Each leg of a six-legged robot swings about a vertical axis at its hip. The piece you design joins that axis to the servo that lifts the leg. The datum is on the swing axis, midway between two discs, x pointing out along the leg.

- The discs are 19.6 mm across, with outer faces at z = ±17.5. Each has four 1.6 mm pilot holes on a 14 mm circle. The piece slides on from outside. After that, a screw with a head 4 mm across goes into the middle of the upper disc.
- The body plate lies between the discs and reaches up to 14 mm from the axis. The leg swings 50° at most.
- The lift servo's flat back stands at x = 23. Its bracket screws on with two M2 screws at z = ±13.5, 5 mm to one side of the centreline: one side on left legs, the other on right legs.

A forced leg puts 8.4 N vertically on the foot, 71 mm out. We make 18,000 a year, and one piece must serve both sides.

The piece has to grip two parallel faces 35 mm apart and offer a flat back, which is a U of sheet. I make it from 1.5 mm 5052-H32 in a progressive die, which 18,000 a year justifies. The alloy takes the 1.5 mm inside radius.

The web's outer face is at x = 18. Its inner face, at 16.5, passes 2.5 mm outside the body plate, and 5 mm remains in front of it for the servo's bracket.

The arms end in full rounds that match the discs, with four 2.2 mm holes and a 6.8 mm eye over the centre screw. They narrow to 16 mm through 8 mm blends. If one arm took all 8.4 N over 18 mm, a 16 × 1.5 section (6 mm³) would see 25 MPa, far below yield.

The web has four tapped M2 holes, at y = ±5 and z = ±13.5. A left leg uses one pair and a right leg the other, so there is no mirrored part.

CAD program (CadQuery, mm):

```python
"""Coxa fork."""

import cadquery as cq

SHEET = 1.5
BEND = 2 * SHEET
M2 = 2.0
M2_CLEAR = 2.2
FORK_IN, FORK_OUT = 17.5, 17.5 + SHEET  # half widths, inside and outside
DISC_D = 19.6
DISC_CIRCLE = 14.0
FORK_BACK, FORK_W, FORK_EYE, FORK_BLEND = 18.0, 16.0, 6.8, 8.0
FORK_HOLE_Y, FORK_HOLE_Z = 5.0, 13.5


# outside of the fork: both arms and the web in one block
fork = (
    cq.Workplane("XY")
    .circle(DISC_D / 2)
    .extrude(FORK_OUT, both=True)
    .union(cq.Workplane("XY").box(FORK_BACK, FORK_W, 2 * FORK_OUT, centered=(False, True, True)))
)
fork = fork.edges("|Z").filter(lambda e: 0 < e.Center().x < DISC_D / 2).fillet(FORK_BLEND)
fork = fork.edges(">X and |Y").fillet(BEND)

# room between the arms
gap = (
    cq.Workplane("XY")
    .box(DISC_D + FORK_BACK - SHEET, 2 * DISC_D, 2 * FORK_IN, centered=(False, True, True))
    .translate((-DISC_D, 0, 0))
    .edges(">X and |Y")
    .fillet(BEND - SHEET)
)
fork = fork.cut(gap)

# eye and disc holes, through both arms
eyes = cq.Workplane("XY").circle(FORK_EYE / 2).extrude(FORK_OUT, both=True)
disc_holes = (
    cq.Workplane("XY")
    .polarArray(DISC_CIRCLE / 2, 0, 360, 4)
    .circle(M2_CLEAR / 2)
    .extrude(FORK_OUT, both=True)
)
fork = fork.cut(eyes).cut(disc_holes)

web_holes = (
    cq.Workplane("YZ", origin=(FORK_BACK, 0, 0))
    .rarray(2 * FORK_HOLE_Y, 2 * FORK_HOLE_Z, 2, 2)  # tapped M2; one pair for a left leg, one for a right
    .circle(M2 / 2)
    .extrude(-SHEET)
)
result = fork.cut(web_holes)
```
